- Rear one of three posts that hold a camera platform over a robot's head. The camera's lead runs through it, out of sight.
- Datum: a steady shelf inside the head, 3 mm thick, with a 12.5 mm hole. The platform's underside lies 111 mm above it, also 3 mm thick, with the same hole.
- The lead is 4 mm thick, with a 7 mm plug already fitted.
- Between shelf and platform the post passes a notch in the head's shell. It is 22 mm wide at its open end and narrows to 20.4 mm beside the post's middle.
- A sleeve under the platform, 9 mm deep with an 18.4 mm bore, takes the post's top.
- Load: platform and camera, 1.5 kg, and a careless 50 N push on the camera, 113 mm above the platform's underside.
- In plain view, wiped with disinfectant.
- One per robot, 1,000 a year.

The plug decides the inside. Both ends have to be held without closing the way through, so I use hollow M12 × 1 screws, whose 8 mm sockets let the 7 mm plug pass. The post is bored 11 mm right through and tapped 16 mm deep from each end; a 16 mm screw reaches 13 mm in.

Outside, 18 mm leaves 3 mm of wall at the threads, 1.2 mm of air on each side in the shell's notch and 0.2 mm all round in the platform's sleeve. If this post took the whole push alone, the moment at its foot would be 50 × 224 = 11,200 N mm. The threaded section has a modulus of about 459 mm³, so it sees 24 MPa.

That is little for any metal, so appearance and cleaning choose it: stainless steel 303, which needs no coating and cuts freely. It is made from 18 mm bar, so only the ends and the bore are machined. The ends are faced to 111 mm with a 0.5 mm chamfer.

The part in build123d (millimetres):

```python
"""Cable post."""

import math
from build123d import *

CUT = Mode.SUBTRACT
PITCH = {2: 0.4, 3: 0.5, 4: 0.7, 5: 0.8, 6: 1.0, 12: 1.0}
AXIS_Z = 970
TILT = 26
CRADLE_W = 121
CRADLE_TOP = 116
PLATFORM_Z = 1238
REAR_POST_D = 18
HEAD = Pos(0, 0, AXIS_Z) * Rot(90 - TILT, 0, 0)


def outline(corners, z=0, grow=0):
    """A closed wire through corners (x, y) or (x, y, radius), moved outward by grow."""
    points = [Vector(c[0], c[1], z) for c in corners]
    hand = math.copysign(1, sum(a.cross(b).Z for a, b in zip(points, points[1:] + points[:1])))
    stations = []
    for k, p in enumerate(points):
        a, b = (p - points[k - 1]).normalized(), (points[(k + 1) % len(points)] - p).normalized()
        turn = math.atan2(a.cross(b).Z, a.dot(b))
        p = p + Vector(a.Y + b.Y, -a.X - b.X) * (hand * grow / (1 + a.dot(b)))
        r = corners[k][2] + grow * hand * math.copysign(1, turn) if len(corners[k]) > 2 and corners[k][2] else 0
        reach = r * math.tan(abs(turn) / 2)
        stations.append((p - a * reach, p + (b - a).normalized() * r * (1 / math.cos(turn / 2) - 1), p + b * reach) if r else (p, p, p))
    edges = []
    for (start, middle, end), following in zip(stations, stations[1:] + stations[:1]):
        if (end - start).length > 1e-6:
            edges.append(Edge.make_three_point_arc(start, middle, end))
        if (following[0] - end).length > 1e-6:
            edges.append(Edge.make_line(end, following[0]))
    return Wire(edges)


def peg(d, z0, z1, x=0, y=0, draft=0):
    """A round of diameter d at z0; it widens toward z1 by the draft angle."""
    plane, h = Plane((x, y, z0), x_dir=(1, 0, 0), z_dir=(0, 0, z1 - z0)), abs(z1 - z0)
    return Solid.make_cone(d / 2, d / 2 + h * math.tan(math.radians(draft)), h, plane) if draft else Solid.make_cylinder(d / 2, h, plane)


def radial(corners):
    """The half section (radius, z) of a round piece."""
    return Plane.XZ * Face(outline(corners))


def broken(profile):
    """A turned profile, in which a third number at a corner is its chamfer."""
    out = []
    for k, (r, z, *size) in enumerate(profile):
        for other in (profile[k - 1], profile[(k + 1) % len(profile)]) if size else ():
            step = size[0] / math.dist((r, z), other[:2])
            out.append((round(r + (other[0] - r) * step, 3), round(z + (other[1] - z) * step, 3)))
        out += [] if size else [(r, z)]
    return out


SHELF_TOP = round((HEAD * Pos(0, CRADLE_TOP, CRADLE_W)).position.Z)
POST_L, POST_TAP = PLATFORM_Z - SHELF_TOP, 16
REAR_POST_PROFILE = broken([(0, 0), (REAR_POST_D / 2, 0, 0.5), (REAR_POST_D / 2, POST_L, 0.5), (0, POST_L)])

with BuildPart() as p:
    revolve(radial(REAR_POST_PROFILE), Axis.Z)
    add([peg(12 - PITCH[12], -1, POST_L + 1), peg(12, -1, POST_TAP), peg(12, POST_L - POST_TAP, POST_L + 1)], mode=CUT)

result = p.part
```
